- Stops a box camera from twisting on its mounting plate. Two separate screws hold the camera down.
- Plate: aluminium, 3.5 mm thick, with a choice of four M4 tapped holes, because cameras differ. Installers move the pin with a small screwdriver, from the camera's side.
- On the plate lies a 1 mm rubber pad with 5.4 mm holes.
- Camera: a hole for a 5 mm pin, which may be entered by up to 6 mm above the pad. The camera is lowered on by feel, often on a ladder.
- Worst load: the camera's whole weight, 37 N, sideways at 3.5 mm above the plate.
- It is handled often and must not rust or mark the camera. 2,000 a year.

Because the pin changes places, it is a screw with a plain head: a 5 mm body on an M4 stud, turned in one piece from 303 stainless bar, which machines easily and needs no plating to wear off.

The body stands 6 mm above the plate, so 5 mm rises over the pad. Its last 1.2 mm tapers to 4 mm, which helps the camera's hole find it. A slot 1 mm wide and 1 mm deep across the top takes the screwdriver.

The stud is 4 mm long and passes right through the 3.5 mm plate, which leaves 2.3 mm of thread engaged. Under the head a 3 mm neck, 1.2 mm long, lets the thread run out, so the shoulder seats flat on the plate and the pin stands square. The neck is the weakest section. If it took the whole load alone, 37 N x 4.7 mm at its lower end would give about 66 MPa, well within the steel's strength.

CAD program (OpenSCAD, mm):

```openscad
// Guide pin.

$fn = 96;
eps = 0.01;

SHELF = [84, 65.5, 3.5];
GUIDE_PIN = [5, 6];
PIN_SLOT = [1, 1];

// A solid of revolution about Z from [diameter, z] corners.
module turned(profile) {
    rotate_extrude()
        polygon([for (p = profile) [p[0] / 2, p[1]]]);
}

function guide_pin_profile() =
    let (d = GUIDE_PIN[0], h = GUIDE_PIN[1], stud = SHELF[2] + 0.5)
    [[3, -stud], [4, -stud + 0.5], [4, -1.2], [3, -1.2], [3, 0], [d, 0], [d, h - 1.2], [d - 1, h]];

module pin() {
    difference() {
        turned(concat([[0, -SHELF[2] - 0.5]], guide_pin_profile(), [[0, GUIDE_PIN[1]]]));
        translate([-(GUIDE_PIN[0] + 1) / 2, -PIN_SLOT[0] / 2, GUIDE_PIN[1] - PIN_SLOT[1]])
            cube([GUIDE_PIN[0] + 1, PIN_SLOT[0], PIN_SLOT[1] + eps]);
    }
}

pin();
```
